- Closes the top of a DN150 gate valve, holds the stem seal and carries the drive. Datum: middle of the joint face; x along the pipe, z up.
- Body: four M16 bolts at (±82, ±77) on 36 mm stops. Bead groove 10 wide, 2.5 deep, middle radius 76 about y = ±31.
- Raised gate: 172 wide to z = 31, a disc top of radius 85 to z = 50, a head 102 × 56 to z = 83. Its nut stops at z = 87.5 and carries an O-ring, 33 outside, to be squeezed there.
- Stem 28 mm; four rings of 6 mm square packing, 22 high pressed, and a follower.
- Gland bolts M14 at x = ±53, heads 29 × 24 × 10, pulling up at z = 115.
- Drive: two bushes, 55 outside, flanges seated at z = 278 and 327.
- Loads: 41.4 bar test; 20 kN upward at z = 278, 80 in overload.
- 3,000 a year.

One ductile iron sand casting joins pressure dome and yoke, so stuffing box and drive can be bored in line through the top boss. It parts on x = 0. The legs stand at ±y, and the 63 mm window between them gives a fitter access to the gland. The window needs a sand core: inside, the legs are hollowed to 82 mm across at x = 0, some 9 mm a side deeper than at their edges, and a mould that parts there can't draw past that.

Two powder coats add 0.26 mm to each coated surface. The box is therefore bored 40.5 mm to finish at 40, which is the stem plus two 6 mm rings, and the throat 29.5 to finish at 29. The box is 32 mm deep: 22 for packing, 8 to guide the follower and 2 of lead-in.

The gate's nut stops on a flat at z = 87.5 while a cone inside it squeezes the O-ring. Ears with slots open outward take the gland bolts from the side, and pockets below stop their heads from turning.

The estimated peak stress at test is 280 MPa against a yield of 310, so the first castings need a pressure test.

The model, in FreeCAD:

```python
"""Bonnet."""

import math
import FreeCAD as App
import Part
from FreeCAD import Vector

DRAFT, ROUND = 1.2, 3  # of the sand castings
SLOPE = math.tan(math.radians(DRAFT))
JOINT_CORNERS = [(106, 89, 18), (41, 147, 36)]  # bonnet joint: x, y, radius
BOLT_X, BOLT_Y, BOLT_HOLE = 82, 77, 17.5
BOLTS = [(sx * BOLT_X, sy * BOLT_Y) for sx, sy in ((1, 1), (-1, 1), (-1, -1), (1, -1))]
GROOVE_R, GROOVE_Y, GROOVE_W, GROOVE_DEPTH = 76, 31, 10, 2.5  # middle line: two half circles about y = +-GROOVE_Y
BONNET_T = 16.5
SPOT_D = 33  # level seats for the washers on the drafted flange
NOTCH_W, NOTCH_Z = 72, 12
DOME = [(2, 75, 106), (30, 74, 104), (58, 71, 95), (82, 58, 75), (97, 26, 35)]  # z, half length, half width
DOME_ROOM = [(-6, 66.5, 97), (26, 65, 95), (54, 62, 87), (75, 52, 68), (86, 27, 36)]
BOX_D, BOX_TOP = 64, 128
THROAT_D, BOX_BORE, BOX_FLOOR, BOX_LEAD = 29.5, 40.5, 96, 2  # stuffing box; 29 and 40 inside the epoxy
BACKSEAT_D, BACKSEAT_Z, CONE_D, CONE_ANGLE = 50, 87.5, 35, 30  # the wedge nut stops on the face and presses the O-ring into the cone
YOKE_D, YOKE_LOW, YOKE_TOP = 106, 117, 327
LEG_X, LEG_EDGE, LEG_Y, LEG_HOLLOW = 41, 39, 50, 82  # section of the legs
WINDOW_W, WINDOW_TOP, RELIEF_W, RELIEF_LOW = 63, 275, 84, 252
YOKE_BORE, YOKE_LEAD, THRUST_D, THRUST_Z = 55, 2, 67, 278  # seats of the two yoke bushes
RIB_W, RIB_Y, RIB_LOW, RIB_TOP = 35, 65, 60, 320
LUG_X, LUG_Y, LUG_LOW, LUG_TOP = 39, 55, 257, 291
FIN_T, FIN = 13, [(52, 100), (113, 56), (142, 14)]  # rib down the dome: y, z
EAR_W, EAR_X, EAR_LOW, EAR_LEDGE = 48, 67, 77, 115
GLAND_BOLT_X, EAR_SLOT = 53, 16
EAR_POCKET = 25.5  # keeps the gland bolt's head from turning
T_HEAD_D = 29

UPRIGHT = App.Rotation(Vector(1, 1, 1), 120)  # stands an outline up: its x runs along y, its y along z


def mirrored(points):
    """The corners of an outline that is symmetric left and right, from those of its right half."""
    return points + [(-x, y) for x, y in points[::-1] if x]


def quartered(points):
    """The same for one that is symmetric about both axes, from its first quarter."""
    half = mirrored(points)
    return half + [(x, -y) for x, y in half[::-1] if y]


def rounded(points, corners, out=0):
    """A wire of that outline, with the corners (x, y, radius) and their mirror images rounded.

    A counterclockwise outline can be moved outward by a distance.
    """
    points = [Vector(x, y, 0) for x, y in points]
    bends = []
    for before, p, after in zip(points[-1:] + points[:-1], points, points[1:] + points[:1]):
        a, b = (p - before).normalize(), (after - p).normalize()
        inward = (b - a).normalize()
        half = a.getAngle(b) / 2
        move = math.copysign(out, out * a.cross(b).z)
        radius = 0
        for x, y, r in corners:
            if math.dist((abs(p.x), abs(p.y)), (abs(x), abs(y))) < 0.01:
                radius = r + move
        corner = p - inward * (move / math.cos(half))
        reach = radius * math.tan(half)
        middle = corner + inward * (radius / math.cos(half) - radius)
        bends.append((corner - a * reach, middle, corner + b * reach))
    edges = []
    for (start, middle, end), following in zip(bends, bends[1:] + bends[:1]):
        if start.distanceToPoint(end) > 1e-6:
            edges.append(Part.Arc(start, middle, end).toShape())
        edges.append(Part.makeLine(end, following[0]))
    return Part.Wire(edges)


def drafted(points, corners, length, slope):
    """An outline in y and z, extruded to both sides of x = 0 and narrowing with that slope."""
    middle = rounded(points, corners)
    end = rounded(points, corners, -length * slope)
    end.translate(Vector(0, 0, length))
    faces = [Part.Face(middle), Part.Face(end)]
    for e, f in zip(middle.Edges, end.Edges):
        a, b = e.valueAt(e.FirstParameter), e.valueAt(e.LastParameter)
        c, d = f.valueAt(f.FirstParameter), f.valueAt(f.LastParameter)
        if isinstance(e.Curve, Part.Circle):
            turn = math.degrees(e.LastParameter - e.FirstParameter)
            faces.append(Part.makeLine(a, c).revolve(e.Curve.Center, e.Curve.Axis, turn))
        else:
            faces.append(Part.Face(Part.makePolygon([a, b, d, c, a])))
    half = Part.Solid(Part.Shell(faces))
    body = half.fuse(half.mirror(Vector(0, 0, 0), Vector(0, 0, 1))).removeSplitter()
    body.Placement = App.Placement(Vector(0, 0, 0), UPRIGHT)
    return body


def level_edges(body, z):
    """The edges of a body that lie at that height."""
    return [e for e in body.Edges if abs(e.CenterOfMass.z - z) < 0.01]


def seams(body, *parts):
    """The edges of a body along which its parts meet: those that were on none of the parts."""
    own = Part.makeCompound([e for part in parts for e in part.Edges if not e.Degenerated])
    found = []
    for e in body.Edges:
        if e.Degenerated:
            continue
        point = e.valueAt(e.getParameterByLength(0.4 * e.Length))
        if Part.Vertex(point).distToShape(own)[0] > 0.001:
            found.append(e)
    return found


def join(body, part, radius):
    """Adds a part to a body and fillets the seam."""
    joined = body.fuse(part).removeSplitter()
    return joined.makeFillet(radius, seams(joined, body, part))


def joint_outline():
    """The eight-sided bonnet joint; each square side draws from its middle."""
    (x1, y1, _), (x2, y2, _) = JOINT_CORNERS
    corners = [(x1 + y1 * SLOPE, 0, 200), *JOINT_CORNERS, (0, y2 + x2 * SLOPE, 200)]
    return rounded(quartered([c[:2] for c in corners]), corners)


def track(radius, width):
    """A band of that width round the joint's opening, whose middle line has that radius at both ends."""
    faces = []
    for r in (radius + width / 2, radius - width / 2):
        a, b = Vector(r, GROOVE_Y, 0), Vector(-r, GROOVE_Y, 0)
        c, d = Vector(-r, -GROOVE_Y, 0), Vector(r, -GROOVE_Y, 0)
        faces.append(Part.Face(Part.Wire([
            Part.Arc(a, Vector(0, GROOVE_Y + r, 0), b).toShape(),
            Part.makeLine(b, c),
            Part.Arc(c, Vector(0, -GROOVE_Y - r, 0), d).toShape(),
            Part.makeLine(d, a),
        ])))
    outer, inner = faces
    return outer.cut(inner).Faces[0]


def dome(rows):
    sections = [
        Part.Wire([Part.Ellipse(Vector(0, b, z), Vector(-a, 0, z), Vector(0, 0, z)).toShape()])
        for z, a, b in rows
    ]
    return Part.makeLoft(sections, True, False, False, 8)


def bonnet_flange():
    reach = 120
    high, low = BONNET_T + 0.7 + (reach + BOLT_X) * SLOPE, NOTCH_Z + (reach + BOLT_X) * SLOPE
    side = [(NOTCH_W / 2 - 9, low), (NOTCH_W / 2 + 2, high), (160, high), (160, -10)]
    profile = Part.Face(rounded(mirrored(side), [(*corner, 12) for corner in side[:2]]))
    profile.Placement = App.Placement(Vector(-reach, 0, 0), UPRIGHT)
    slab = profile.extrude(Vector(2 * reach, 0, -2 * reach * SLOPE))
    joint = Part.Face(joint_outline()).extrude(Vector(0, 0, 2 * high))
    flange = slab.common(joint).removeSplitter()
    return flange.makeFillet(2, seams(flange, slab, joint))


def yoke_legs():
    """Both legs as one bar, hollowed toward the rib."""
    root = RIB_W / 2
    corners = [(LEG_X, LEG_EDGE, 5), (root + 2, LEG_Y, 8), (root - 6, RIB_Y - 3, 5)]
    section = Part.Face(rounded(quartered([c[:2] for c in corners]), corners))
    section.translate(Vector(0, 0, YOKE_LOW))
    legs = section.extrude(Vector(0, 0, LUG_LOW + 8 - YOKE_LOW))
    return legs.makeFillet(4, level_edges(legs, YOKE_LOW))


def window():
    """The room between the legs."""
    w, v = WINDOW_W / 2, RELIEF_W / 2
    side = [(w, BOX_TOP), (w, RELIEF_LOW - 8), (v, RELIEF_LOW), (v, WINDOW_TOP)]
    room = drafted(mirrored(side), [(*corner, 6) for corner in side], EAR_X + 2, -SLOPE)
    hollow = Part.makeCylinder(LEG_HOLLOW / 2, RELIEF_LOW + 10 - BOX_TOP - 4, Vector(0, 0, BOX_TOP + 4))
    hollow = hollow.makeFillet(12, level_edges(hollow, BOX_TOP + 4))
    return room.fuse(hollow).removeSplitter()


def yoke_head():
    bar = rib(BOX_TOP + 10, RIB_TOP)
    bar = bar.makeFillet(2.5, level_edges(bar, RIB_TOP))
    boss = Part.makeCylinder(YOKE_D / 2, YOKE_TOP - WINDOW_TOP + 8, Vector(0, 0, WINDOW_TOP - 8))
    head = bar.fuse(boss).removeSplitter()
    head = head.makeFillet(4, [e for e in seams(head, bar, boss) if e.CenterOfMass.z > WINDOW_TOP])
    return head.fuse(yoke_lugs()).removeSplitter()


def yoke_lugs():
    side = [(WINDOW_W / 2 - 4, LUG_LOW - 40), (LUG_Y, LUG_LOW), (LUG_Y, LUG_TOP)]
    lugs = drafted(mirrored(side), [(*corner, 4) for corner in side], LUG_X, SLOPE)
    return lugs.makeFillet(2, [e for e in lugs.Edges if abs(e.CenterOfMass.x) > LUG_X - 0.01])


def rib(low, top):
    """The rib that runs up both legs."""
    corners = [(RIB_W / 2, RIB_Y - 1.5, ROUND), (0, RIB_Y, 10)]
    section = Part.Face(rounded(quartered([c[:2] for c in corners]), corners))
    section.translate(Vector(0, 0, low))
    return section.extrude(Vector(0, 0, top - low))


def stuffing_box():
    """The outside of the stuffing box, into which the rib blends."""
    low, top = RIB_LOW, BOX_TOP + 10
    core = Part.makeCylinder(BOX_D / 2, top - low, Vector(0, 0, low))
    return join(rib(low, top), core, 6)


def dome_fin():
    start, middle, end = [Vector(-FIN_T / 2, y, z) for y, z in FIN]
    corner = Vector(-FIN_T / 2, FIN[0][0], FIN[2][1])
    outline = Part.Wire([
        Part.Arc(start, middle, end).toShape(),
        Part.makeLine(end, corner),
        Part.makeLine(corner, start),
    ])
    fin = Part.Face(outline).extrude(Vector(FIN_T, 0, 0))
    return fin.makeFillet(4, [e for e in fin.Edges if isinstance(e.Curve, Part.Circle)])


def ear():
    w, top = EAR_W / 2 + 1, BOX_TOP - 0.3
    block = drafted(mirrored([(w, top - 60), (w, top)]), [], EAR_X + 1, SLOPE)
    side = [(10, EAR_LOW), (37, EAR_LOW), (EAR_X, EAR_LEDGE), (EAR_X, BOX_TOP + 1), (10, BOX_TOP + 1)]
    outline = Part.makePolygon([Vector(x, -EAR_W, z) for x, z in side + side[:1]])
    body = block.common(Part.Face(outline).extrude(Vector(0, 2 * EAR_W, 0))).removeSplitter()
    # the lower edge of the end
    body = body.makeFillet(5, [
        e for e in body.Edges
        if e.CenterOfMass.x > EAR_X - 0.01 and e.CenterOfMass.z < EAR_LEDGE + 1
    ])
    # the edges of the top and of both sides
    edges = []
    for e in body.Edges:
        c = e.CenterOfMass
        if c.x > 11 and c.z > EAR_LOW + 1 and (abs(c.y) > 1 or c.z > BOX_TOP - 3):
            edges.append(e)
    return body.makeFillet(ROUND, edges)


def bonnet_outside():
    bonnet = join(bonnet_flange(), dome(DOME), 5)
    bonnet = join(bonnet, stuffing_box(), 5)
    bonnet = join(bonnet, ear(), 4)
    for turn in (0, 180):
        bonnet = join(bonnet, dome_fin().rotated(Vector(0, 0, 0), Vector(0, 0, 1), turn), 2.5)
    half = bonnet.common(Part.makeBox(400, 400, 400, Vector(0, -200, -200))).removeSplitter()
    bonnet = half.fuse(half.mirror(Vector(0, 0, 0), Vector(1, 0, 0))).removeSplitter()
    bonnet = bonnet.fuse(yoke_head()).removeSplitter()
    bonnet = bonnet.fuse(yoke_legs()).removeSplitter()
    # slots and pockets for the gland bolts
    for width, start, z, high in ((EAR_SLOT, GLAND_BOLT_X - EAR_SLOT / 2, EAR_LEDGE, 20), (EAR_POCKET, GLAND_BOLT_X - T_HEAD_D / 2 - 1.5, EAR_LEDGE - 22, 22)):
        w = width / 2
        outline = [(start, -w), (start + 40, -w - 40 * SLOPE), (start + 40, w + 40 * SLOPE), (start, w)]
        section = Part.Face(rounded(outline, [(start, w, 6)]))
        section.translate(Vector(0, 0, z))
        slot = section.extrude(Vector(0, 0, high))
        bonnet = bonnet.cut(slot).cut(slot.mirror(Vector(0, 0, 0), Vector(1, 0, 0)))
    return bonnet.removeSplitter()


def box_mouth():
    """The cast lead-in for the packing."""
    box = BOX_BORE / 2
    return turned([(0, BOX_TOP - BOX_LEAD - 4), (box - 4, BOX_TOP - BOX_LEAD - 4), (box + BOX_LEAD + 1, BOX_TOP + 1), (0, BOX_TOP + 1)])


def turned(profile):
    """A piece turned about z from its half section (radius, z)."""
    outline = Part.makePolygon([Vector(r, 0, z) for r, z in profile + profile[:1]])
    return Part.Face(outline).revolve(Vector(0, 0, 0), Vector(0, 0, 1), 360)


bonnet = bonnet_outside().cut(dome(DOME_ROOM)).cut(window())
bonnet = bonnet.cut(track(GROOVE_R, GROOVE_W).extrude(Vector(0, 0, GROOVE_DEPTH)))

# backseat, throat and stuffing box
seat, cone, throat, box = BACKSEAT_D / 2, CONE_D / 2, THROAT_D / 2, BOX_BORE / 2
rise = (cone - throat) / math.tan(math.radians(CONE_ANGLE))
bonnet = bonnet.cut(turned([(0, BACKSEAT_Z - 10), (seat, BACKSEAT_Z - 10), (seat, BACKSEAT_Z), (cone, BACKSEAT_Z), (throat, BACKSEAT_Z + rise),
                            (throat, BOX_FLOOR), (box, BOX_FLOOR), (box, BOX_TOP + 2), (0, BOX_TOP + 2)]))
bonnet = bonnet.cut(box_mouth())

# seats of the yoke bushes
face, bore = THRUST_D / 2, YOKE_BORE / 2
bonnet = bonnet.cut(turned([(0, WINDOW_TOP - 3), (face, WINDOW_TOP - 3), (face, THRUST_Z), (bore + YOKE_LEAD, THRUST_Z), (bore, THRUST_Z + YOKE_LEAD),
                            (bore, YOKE_TOP - YOKE_LEAD), (bore + YOKE_LEAD, YOKE_TOP), (0, YOKE_TOP)]))

for x, y in BOLTS:
    bonnet = bonnet.cut(Part.makeCylinder(BOLT_HOLE / 2, BONNET_T + 5, Vector(x, y, -1)))
    bonnet = bonnet.cut(Part.makeCylinder(SPOT_D / 2, 4, Vector(x, y, BONNET_T)))

result = bonnet.removeSplitter()
Part.show(result)
```
